This is the last piece of a 6 kg robot arm: grippers bolt to it. Heights z run outward from the wrist's seam.

- Tool face at z = 42.5, to ISO 9409-1-50-4-M6, pin hole at 0°.
- Wrist adapter: a recess Ø69.6 with its floor at z = 6.5 and rim at 9. It brings four M3 screws on Ø64 at 45°, reaching 8.7 mm past the floor, and two Ø2.5 pins on Ø64 at 54° and 216°, standing out 4 mm.
- Light ring with gaskets: z = 9 to 18.5, Ø70 to Ø74. Lamps inside must shine on it.
- Circuit board: Ø54, outer face at z = 18.5, four M2.5 screws on Ø44 at 45°. A plug on that face stands 3.7 mm high within Ø34; solder joints surround it.
- Gripper socket: M8 × 1, radial at 0°, z = 27, body 8 mm long, wired to that plug.

Peak moment is 30 N m. Outside no larger than Ø76. IP54 from the tool side. 1,200 a year.

One piece has to join tool and wrist, hold the board and let light out sideways. I turn it from 6061-T6 and mill the openings.

Two crossing slots, 33 mm wide, cut the inner end into four posts. They carry the adapter's screws and leave windows for the lamps. The 30 N m pull hardest when they tilt the flange straight away from one M3 screw, which then sees 30 / (2 × 0.032) = 470 N. The posts' turned outside centres the flange and the pins only clock it. The posts have 0.06 mm of play in the recess, so with pin holes just 0.05 mm wide of the pins, the pins would touch first. I therefore ream the pin holes to 2.6 mm, 0.1 mm wide of the pins, which still clocks the flange within 0.1°.

The board lies on four lands 5.5 mm wide. Around them the floor is sunk 1.5 mm for solder joints, and a Ø36 well holds the plug and the socket's lead. A closed 3 mm floor separates this well from the tool's recess.

The M6 threads are 9 mm deep, 1.5 diameters in aluminium. The socket screws into a flat milled 3 mm into the Ø74 side, which gives its collar a flat seat.

The part in CadQuery (millimetres):

```python
"""Tool flange."""

import math
import cadquery as cq

TOOL_LENGTH = 92
PITCH = {2.5: 0.45, 3: 0.5, 6: 1}
DRILL_POINT = 118
PILOT_PLAY = 0.06  # H7/f7, off the spigot
TOOL_DOWEL_PLAY = 0.1  # more than the pilot's, so that the pilot centres the tool flange and the dowels only clock it
LEAD_IN = 0.5
RADIUS = 37
FACE = -49.5  # the output flange's seat
TOOL_FACE = TOOL_LENGTH + FACE
ADAPTER = 9
LIGHT_WIDTH = 9.5
TOOL_RIM, TOOL_STEP = 63, 6.5  # ISO 9409-1-50-4-M6
TOOL_RECESS, TOOL_PCD, TOOL_THREAD, TOOL_PIN = 31.5, 50, 6, 6  # ISO 9409-1-50-4-M6
SOCKET_Z, SOCKET_FLAT, SOCKET_FLAT_W = 27, 34, 12
SOCKET_THREAD = 8
SOCKET_HEIGHT = 8.5
POST_R, POST_W, POST_PILOT, TOOL_SCREW_R = 34.8, 12, 2.5, 32
TOOL_DOWEL, TOOL_DOWEL_ANGLES = (2.5, 10), (54, 216)  # uneven, so that the flange fits one way only
TOOL_ROOM, TOOL_WELL, TOOL_FLOOR = 56, 36, 33
TOOL_BOARD_R, TOOL_BOARD_SCREW_R = 27, 22
TOOL_LAND, TOOL_RELIEF = 5.5, 1.5  # the board lies on four lands, so far above the floor
TOOL_BOARD_Z = ADAPTER + LIGHT_WIDTH
UPWARD = cq.Location((0, 0, 0), (1, 0, 0), 180)


def polar(r, angles, z=0):
    return [cq.Location((0, 0, z), (0, 0, 1), angle) * cq.Location((r, 0, 0)) for angle in angles]


def spaced(count):
    """Even angles that leave the x axis free for a dowel."""
    return [(k + 0.5) * 360 / count for k in range(count)]


def tool_flange_profile():
    r, post, rim = RADIUS, POST_R - PILOT_PLAY / 2, (TOOL_RIM - PILOT_PLAY / 2) / 2
    low, step = ADAPTER - POST_PILOT, TOOL_FACE - TOOL_STEP
    recess = TOOL_RECESS / 2
    return [
        (TOOL_ROOM / 2, low),
        (post - LEAD_IN, low), (post, low + LEAD_IN),
        (post, TOOL_BOARD_Z), (r, TOOL_BOARD_Z),
        (r, step - 1.5), (r - 1.5, step),
        (rim, step),
        (rim, TOOL_FACE - 1), (rim - 1, TOOL_FACE),
        (recess + LEAD_IN, TOOL_FACE), (recess, TOOL_FACE - LEAD_IN),
        (recess, step), (0, step), (0, TOOL_FLOOR),
        (TOOL_WELL / 2, TOOL_FLOOR), (TOOL_WELL / 2, TOOL_BOARD_Z), (TOOL_ROOM / 2, TOOL_BOARD_Z),
    ]


def pilot_drill(d, depth, kind):
    """Diameter and full depth of the drill that goes first."""
    if kind == "tapped":
        return d - PITCH[d], depth + 3 * PITCH[d]
    return round(d - 0.2, 1), depth + 1


def drillings(places, d, depth, kind):
    """Blind holes, down along -z of their places."""
    drill, deep = pilot_drill(d, depth, kind)
    tip = drill / 2 / math.tan(math.radians(DRILL_POINT / 2))
    hole = (
        cq.Workplane("XZ")
        .polyline([
            (0, 0), (d / 2, 0), (d / 2, -depth),
            (drill / 2, -depth), (drill / 2, -deep), (0, -deep - tip),
        ])
        .close()
        .revolve(360, (0, 0, 0), (0, 1, 0))
        .val()
    )
    return cq.Workplane("XY").newObject([hole.moved(place) for place in places])


def light_window():
    """Width of the two crossing slots that leave four posts and let the lamps shine on the ring."""
    return round(math.sqrt(2) * TOOL_SCREW_R - POST_W)


def board_relief():
    """The sunk floor under the tool board, round its four lands."""
    floor = cq.Workplane("XY", origin=(0, 0, TOOL_BOARD_Z))
    lands = (
        floor.polarArray(TOOL_BOARD_SCREW_R + 5, 45, 360, 4)
        .slot2D(10 + TOOL_LAND, TOOL_LAND)
        .extrude(TOOL_RELIEF)
    )
    return (
        floor.circle(TOOL_BOARD_R + 0.5)
        .extrude(TOOL_RELIEF)
        .cut(lands)
        .edges("|Z")
        .filter(lambda e: math.hypot(e.Center().x, e.Center().y) > TOOL_BOARD_R and abs(e.Center().y) > 0.01)
        .fillet(2.2)
    )


piece = (
    cq.Workplane("XZ")
    .polyline(tool_flange_profile())
    .close()
    .revolve(360, (0, 0, 0), (0, 1, 0))
)
piece = piece.cut(cq.Workplane("XY").rect(light_window(), 3 * RADIUS).extrude(TOOL_BOARD_Z))
piece = piece.cut(cq.Workplane("XY").rect(3 * RADIUS, light_window()).extrude(TOOL_BOARD_Z))
piece = piece.cut(board_relief())

socket = cq.Workplane("YZ", origin=(SOCKET_FLAT, 0, SOCKET_Z))
piece = piece.cut(socket.rect(RADIUS, SOCKET_FLAT_W).extrude(SOCKET_HEIGHT))
piece = piece.cut(socket.circle(SOCKET_THREAD / 2).extrude(-(SOCKET_FLAT - TOOL_WELL / 2 + 1)))

post_end = ADAPTER - POST_PILOT
tool_screws = polar(TOOL_PCD / 2, spaced(4), TOOL_FACE)
tool_pin = polar(TOOL_PCD / 2, [0], TOOL_FACE)
post_screws = [at * UPWARD for at in polar(TOOL_SCREW_R, spaced(4), post_end)]
post_dowels = [at * UPWARD for at in polar(TOOL_SCREW_R, TOOL_DOWEL_ANGLES, post_end)]
board_screws = [at * UPWARD for at in polar(TOOL_BOARD_SCREW_R, spaced(4), TOOL_BOARD_Z)]

piece = (
    piece.cut(drillings(tool_screws, TOOL_THREAD, 9, "tapped"))
    .cut(drillings(tool_pin, TOOL_PIN, 6, "reamed"))
    .cut(drillings(post_screws, 3, 10, "tapped"))
    .cut(drillings(post_dowels, TOOL_DOWEL[0] + TOOL_DOWEL_PLAY, TOOL_DOWEL[1] / 2, "reamed"))
    .cut(drillings(board_screws, 2.5, 5.5, "tapped"))
)

result = piece
```
